- Closes the gear case in a robot's wrist, keeps its oil in, and carries the outer bearings of two gear shafts.
- Datum: the tilt axis, on the joint face of the iron wrist housing. The case runs back from it along one line.
- Case outline: a band round a circle of 143 mm radius at 0 and one of 86 mm radius at -345 mm.
- Gear shafts at -140 and -247.5 mm. Their taper bearing cups are 47 mm across and reach 13.25 mm beyond the joint, plus a 0.5 mm shim.
- The housing has 26 M6 threads, 10 mm inside the outline, and two 6 mm pins at -421 and +133 mm.
- At the drive's peak the shaft at -140 mm presses sideways with about 16 kN.
- Oil is filled and drained through this part, by M16 × 1.5 plugs.
- It hangs 3 m out on the arm, so mass counts.
- 300 a year.

Mass argues for aluminium: this cover weighs roughly 6 kg, where iron would weigh 16. A356 is sand-cast with the joint face down. That face, both bearing seats and the pin holes are then machined in one set-up, which keeps the shafts square to the gears.

The flange is 10 mm thick. The crown rises to 21 mm, deep enough to sink 13.75 mm seats for cup and shim. The 16 kN spreads over 47 by 12 mm, or 28 MPa, which the casting bears.

Aluminium grows more than iron: about 0.2 mm between the pins over 30 K. So the pin at -421 mm, nearer the middle of the two shafts, has a round hole and locates the cover. The other enters a slot with 0.5 mm of float each way.

An O-ring groove runs inside the ring of screws, so the screw holes stay dry. The two oil ports sit one above the other at -84 mm.

The model, in FreeCAD:

```python
"""Wrist cover. The tilt axis is x = y = 0; the joint face lies at z = 52, and the crown rises from it toward +z."""

import math
import FreeCAD as App
import Part
from FreeCAD import Vector

STOCK, DRAFT = 4, 2  # on machined faces of castings; degrees
TIGHT = 0.03
LEAD = 0.8
SHIM = 0.5
GROOVE_W = 3
GROOVE_H = 2
PITCH = {6: 1}
CLEAR = {6: 6.6}
HEAD_D = {6: 10}  # ISO 4762
PIN_FLOAT = 0.5


def polar(r, angle, about=(0, 0), z=0):
    return Vector(about[0] + r * math.cos(math.radians(angle)), about[1] + r * math.sin(math.radians(angle)), z)


def inset(circles, by):
    return tuple((x, y, r - by) for x, y, r in circles)


def outline(circles, z):
    """The wire that a taut band wraps round circles, given anticlockwise."""
    pairs = list(zip(circles, circles[1:] + circles[:1]))
    out = [math.degrees(math.atan2(b[1] - a[1], b[0] - a[0]) - math.acos((a[2] - b[2]) / math.dist(a[:2], b[:2]))) for a, b in pairs]
    edges = []
    for k, (a, b) in enumerate(pairs):
        middle = out[k - 1] + (out[k] - out[k - 1]) % 360 / 2
        edges.append(Part.Arc(*(polar(a[2], angle, a, z) for angle in (out[k - 1], middle, out[k]))).toShape())
        edges.append(Part.makeLine(polar(a[2], out[k], a, z), polar(b[2], out[k], b, z)))
    return Part.Wire(edges)


def round_about(circles, count):
    """Points evenly spaced round an outline of two circles along x, starting half a step from its end in +x."""
    a, b = circles
    span = a[0] - b[0]
    lean = math.pi - math.acos((a[2] - b[2]) / span)
    arc = a[2] * lean
    side = math.sqrt(span**2 - (a[2] - b[2])**2)
    half = arc + side + b[2] * (math.pi - lean)
    points = []
    for k in range(count // 2):
        s = half * (2 * k + 1) / count
        if s < arc:
            p = polar(a[2], math.degrees(s / a[2]), a)
        elif s < arc + side:
            p = polar(a[2], math.degrees(lean), a) + Vector(-math.sin(lean), math.cos(lean), 0) * (s - arc)
        else:
            p = polar(b[2], math.degrees(lean + (s - arc - side) / b[2]), b)
        x, y = round(p.x, 1), round(p.y, 1)
        points += [(x, y), (x, -y)]
    return points


OIL_PLUG = (16, 1.5, 10, 8)
STAGES = ((2, 14, 72), (2.5, 13, 73), (4, 13, 57))
GEAR_HIGH = 50
GEAR_JOINT = 52
SMALL_TAPER = (20, 47, 15.25, 14, 12)
COVER_T, COVER_H = 10, 21  # flange, crown
COVER_TOP = GEAR_JOINT + COVER_H
SPANS = [m * (a + b) / 2 for m, a, b in STAGES]

# Third pinion and second pinion, in line with the tilt axis
TRAIN_5 = ((-SPANS[2], 0), (-SPANS[2] - SPANS[1], 0))
CASE_5 = ((0, 0, 143), (-345, 0, 86))
COVER_5_BOLTS = round_about(inset(CASE_5, 10), 26)
BOLT_M, BOLT_GRIP, BOLT_SINK = 6, 8, 3
COVER_5_DOWELS = ((-421, 0), (133, 0))
DOWEL_D = 6
COVER_5_OIL = ((-84, 42), (-84, -42))


def pad(circles, z, height, edge, draft=DRAFT):
    """A drafted boss, its top edge rounded."""
    by = height * math.tan(math.radians(draft))
    top = z + height
    if len(circles) == 1:
        x, y, r = circles[0]
        boss = Part.makeCone(r, r - by, height, Vector(x, y, z))
    else:
        boss = Part.makeLoft([outline(circles, z), outline(inset(circles, by), top)], True, True)
    return boss.makeFillet(edge, [e for e in boss.Edges if abs(e.CenterOfMass.z - top) < 0.001])


def slab(circles, z, height):
    return Part.Face(outline(circles, z)).extrude(Vector(0, 0, height))


def holes(points, d, low, high):
    """Round holes between two heights."""
    return [Part.makeCylinder(d / 2, high - low, Vector(x, y, low)) for x, y in points]


flange = pad(CASE_5, GEAR_JOINT - STOCK + 1, COVER_T + STOCK - 1, 2)
crown = pad(inset(CASE_5, 19), GEAR_JOINT + COVER_T - 1, COVER_H - COVER_T + 1, 8, 25)
bosses = [
    pad(((0, 0, 68),), COVER_TOP - 1, 5, 2, 20),
    pad(((-290, 0, 54), (-345, 0, 50)), COVER_TOP - 1, 5, 2, 20),
]
cover = flange.multiFuse([crown] + bosses).removeSplitter()

# joint face
cover = cover.cut(Part.makeBox(584, 296, STOCK + 2, Vector(-436, -148, GEAR_JOINT - STOCK - 2)))

# seal groove, for an O-ring in the joint face
path = inset(CASE_5, 16.5)
cuts = [slab(inset(path, -GROOVE_W / 2), GEAR_JOINT, GROOVE_H).cut(slab(inset(path, GROOVE_W / 2), GEAR_JOINT, GROOVE_H))]

# cover screws
seat = GEAR_JOINT + BOLT_GRIP
cuts += holes(COVER_5_BOLTS, CLEAR[BOLT_M], GEAR_JOINT - 0.5, seat)
cuts += holes(COVER_5_BOLTS, HEAD_D[BOLT_M] + 2, seat, seat + BOLT_SINK + 0.5)

# cup seats and cage relief
cup_d = SMALL_TAPER[1] - TIGHT
cup_top = GEAR_HIGH + SMALL_TAPER[2] + SHIM
cuts += holes(TRAIN_5, cup_d, GEAR_JOINT - 0.5, cup_top)
cuts += [Part.makeCone(cup_d / 2 + LEAD, cup_d / 2, LEAD, Vector(x, y, GEAR_JOINT)) for x, y in TRAIN_5]
cuts += holes(TRAIN_5, SMALL_TAPER[1] - 7, cup_top - 0.5, cup_top + 1.5)

# cover dowels: ISO 2338 pins, two diameters long, half in each side of a joint face
cuts += holes(COVER_5_DOWELS, DOWEL_D, GEAR_JOINT - 0.5, GEAR_JOINT + COVER_T)

# The first of two pins centres the joint. The second stands in a slot that points at the first
x, y = COVER_5_DOWELS[1]
cuts.append(slab(((x + PIN_FLOAT, y, DOWEL_D / 2), (x - PIN_FLOAT, y, DOWEL_D / 2)), GEAR_JOINT, DOWEL_D + 1))

# dimples and centre mark
cuts += holes(((-203, 37), (-178, 0)), 24, COVER_TOP - 2, COVER_TOP + 0.5)
cuts += holes(((-127, 0),), 12, COVER_TOP - 1.5, COVER_TOP + 0.5)

# fixing holes, tapped M6
fixing = ((-283, 15), (-246, 48))
thread_end = COVER_TOP - 9
drill_end = thread_end - 2 * PITCH[6]
drill = 6 - PITCH[6]
tip = 0.6 * drill / 2
cuts += holes(fixing, 6, thread_end, COVER_TOP + STOCK + 0.5)
cuts += holes(fixing, drill, drill_end, thread_end)
cuts += [Part.makeCone(0, drill / 2, tip, Vector(x, y, drill_end - tip)) for x, y in fixing]

# oil ports
cuts += holes(COVER_5_OIL, OIL_PLUG[0], GEAR_JOINT, COVER_TOP + 0.5)

result = cover.cut(cuts).removeSplitter()
Part.show(result)
```
